A microphone stand's clip needs a holder that takes hand microphones with bodies of 25 to 32 mm, up to 350 g, pressed in and pulled out by hand with no adjustment. It hinges on an M5 screw in a fork with a 5.8 mm gap, whose ears have a radius of 10.5 mm about the screw and whose floor lies 11.5 mm below it; tightening the screw must set the friction of the tilt. It should survive 1,500 set-ups and not mark the microphone, and 50,000 are needed a year.

No adjustment means that the holder itself must stretch. I make it an open sleeve whose bore narrows from 23.5 mm in front to about 21.8 at the rear, so even a 25 mm body is gripped from end to end. A 32 mm body bends the arms, 4 to 5 mm thick, by about 5% strain, which polyurethane of Shore 95 A takes repeatedly, and it is kind to the microphone's finish.

The slot on top is 17 mm wide at the front, with lips flared at 25 degrees, so a body can be pressed in from above. A lead-in, 27.5 mm wide at its mouth, lets a body whose tail is narrower than that slide in from the front as well; a thicker tail has to go in from above.

The sleeve's axis is 35 mm from the hinge. With the largest body in place its underside still clears the ears. The lug is 6 mm thick in the 5.8 mm gap, so it is pinched from the start, and its 10 mm radius clears the fork's floor.

It is moulded in one piece, with a core drawn out of the front of the bore.

CAD program (CadQuery, mm):

```python
"""Clip holder. The hinge's axis is Y, through the origin; the slot on top faces +X, and the front +Z."""

from math import cos, radians, sin, sqrt, tan
import cadquery as cq

EAR_R = 10.5
LUG_T = 6
CLIP_HOLE = 5.2
HOLDER_RISE, HOLDER_REAR, HOLDER_FRONT, HOLDER_CHIN, HOLDER_SWEEP = 35, -3, 46, 20, 50
HOLDER_DS = (30, 34)
HOLDER_BORES, HOLDER_MOUTH, HOLDER_LEAD, HOLDER_FLARE = (21.5, 23.5), 17, 2, 25


def slope(angle):
    return tan(radians(angle))


def polar(radius, angle):
    return radius * cos(radians(angle)), radius * sin(radians(angle))


def holder_room():
    """The tapered bore, which pinches the thinnest microphone from end to end, with a lead-in in front and flared lips above."""
    sections = []
    for z, bore in zip((-EAR_R, HOLDER_FRONT), HOLDER_BORES):
        lip, throat = (bore - HOLDER_BORES[1] + HOLDER_MOUTH) / 2, bore / 2 - 2
        flare = lip + (bore - throat) * slope(HOLDER_FLARE)
        edge = sqrt((bore / 2) ** 2 - lip ** 2)  # where the lips leave the bore
        sections.append(
            cq.Workplane("XY", origin=(HOLDER_RISE, 0, z))
            .moveTo(edge, lip)
            .threePointArc((-bore / 2, 0), (edge, -lip))
            .lineTo(throat, -lip)
            .lineTo(bore, -flare)
            .lineTo(bore, flare)
            .lineTo(throat, lip)
            .close()
            .val()
        )
    lead_in = cq.Solid.makeCone(
        HOLDER_BORES[1] / 2 - 0.5,
        HOLDER_BORES[1] / 2 + HOLDER_LEAD,
        2 * HOLDER_LEAD,
        pnt=cq.Vector(HOLDER_RISE, 0, HOLDER_FRONT - 2 * HOLDER_LEAD),
    )
    return cq.Workplane(obj=cq.Solid.makeLoft(sections, True)).union(cq.Workplane(obj=lead_in))


lug, neck = EAR_R - 0.5, EAR_R + 2.5
sections = []
for z, d in zip((-EAR_R, HOLDER_FRONT), HOLDER_DS):  # seen from the end, the sleeve flows into its lug
    r, rise = d / 2, HOLDER_RISE - neck
    flank = (rise ** 2 + LUG_T ** 2 / 4 - r ** 2) / (2 * r - LUG_T)
    waist = cq.Vector(HOLDER_RISE, 0, 0) + cq.Vector(-rise, LUG_T / 2 + flank, 0).normalized() * r
    sections.append(
        cq.Workplane("XY", origin=(0, 0, z))
        .moveTo(-EAR_R, -LUG_T / 2)
        .lineTo(-EAR_R, LUG_T / 2)
        .lineTo(neck, LUG_T / 2)
        .tangentArcPoint((waist.x, waist.y), relative=False)
        .threePointArc((HOLDER_RISE + r, 0), (waist.x, -waist.y))
        .tangentArcPoint((neck, -LUG_T / 2), relative=False)
        .close()
        .val()
    )

side = (  # seen from the side
    cq.Workplane("XZ")
    .moveTo(*polar(lug, 120))
    .threePointArc(polar(lug, 205), polar(lug, 290))
    .spline([(HOLDER_RISE, HOLDER_REAR)], tangents=[polar(1, 290 + 90), (1, 0)], includeCurrent=True)
    .lineTo(2 * HOLDER_RISE, HOLDER_REAR)
    .lineTo(2 * HOLDER_RISE, HOLDER_FRONT + 1)
    .lineTo(HOLDER_CHIN, HOLDER_FRONT + 1)
    .radiusArc(polar(lug, 120), HOLDER_SWEEP)
    .close()
    .moveTo(0, 0)
    .circle(CLIP_HOLE / 2)
    .extrude(HOLDER_RISE, both=True)
)

holder = cq.Workplane(obj=cq.Solid.makeLoft(sections, True)).intersect(side).cut(holder_room())

result = holder
```
